- In a pipette controller's valve, a loose steel pivot pin lies in a hole that opens to the outside. This part keeps the pin in and the air out.
- Datum: the face of the boss round the hole, about 5.5 mm across. Depths run inward.
- The hole is 3.0 mm in diameter from 0.5 to 3.2 mm depth, and flares to 3.6 mm at the face.
- Beyond 3.2 mm it narrows to 2.0 mm for the pin, which may float by up to 1 mm.
- There is no load but the pin's own weight and the air inside: a vacuum of up to 10 kPa, or an overpressure of up to about 25 kPa while the blow-out dome is pressed.
- It is pushed in by hand, and pulled out again when the valve is cleaned with water or ethanol.
- One per product, 50,000 a year.

A rubber stopper does both jobs in one piece, without a thread or a separate seal. The stub is 3.5 mm thick in the 3.0 mm hole, so it is squeezed by 14% and seals along its length. Friction holds it easily: a vacuum of 10 kPa on the 3 mm hole is only 0.07 N, and it pulls the cap inwards. The dome's 25 kPa push it outwards, but with only 0.18 N.

The stub is 2.6 mm long before it goes in. Rubber keeps its volume, so the squeeze lengthens it by about 0.6 mm, and its end just meets the step. The 8 mm pin lies in 8.4 mm of narrow hole, so it keeps 0.4 mm of float and isn't jammed, yet it cannot leave. The stub's end tapers to 2.6 mm to find the hole.

A head of 5.8 mm, 1.2 mm thick, covers the boss, stops the cap at its depth and gives a fingernail an edge to lift. Silicone stands water and ethanol. It is moulded with the parting line under the head, so flash stays off the stub that seals.

The model, in build123d:

```python
"""Pin cap."""

from build123d import *

PIN_L = 8
PIN_FLOAT = 0.2
PIN_BOSS_R = 2.9
PIN_BOSS_X = 7.4
CAP_R = 1.5


def outline(points):
    """A polygon; a point's third number rounds that corner."""
    with BuildSketch(mode=Mode.PRIVATE) as section:
        Polygon(*[point[:2] for point in points], align=None)
        for point in points:
            if len(point) == 3:
                fillet(section.vertices().sort_by_distance(point[:2])[0], point[2])
    return section.sketch


def to_axis(line):
    """Closes an outline along its axis."""
    return [(0, line[0][1]), *line, (0, line[-1][1])]


def turned(points, y=0, mode=Mode.ADD):
    """Revolves an outline of (radius, height) about an upright axis."""
    revolve(Plane.XZ.offset(-y) * outline(points), Axis((0, y, 0), (0, 0, 1)), mode=mode)


# A rubber stopper, squeezed by 14%: keeps the pivot pin in, and shuts its hole airtight
stub, body = PIN_BOSS_X - PIN_L / 2 - PIN_FLOAT - 0.6, CAP_R + 0.25
with BuildPart() as cap:
    turned(to_axis([(CAP_R - 0.2, -stub), (body, 0.7 - stub), (body, 0), (PIN_BOSS_R, 0), (PIN_BOSS_R, 1.2, 0.5)]))

result = cap.part
```
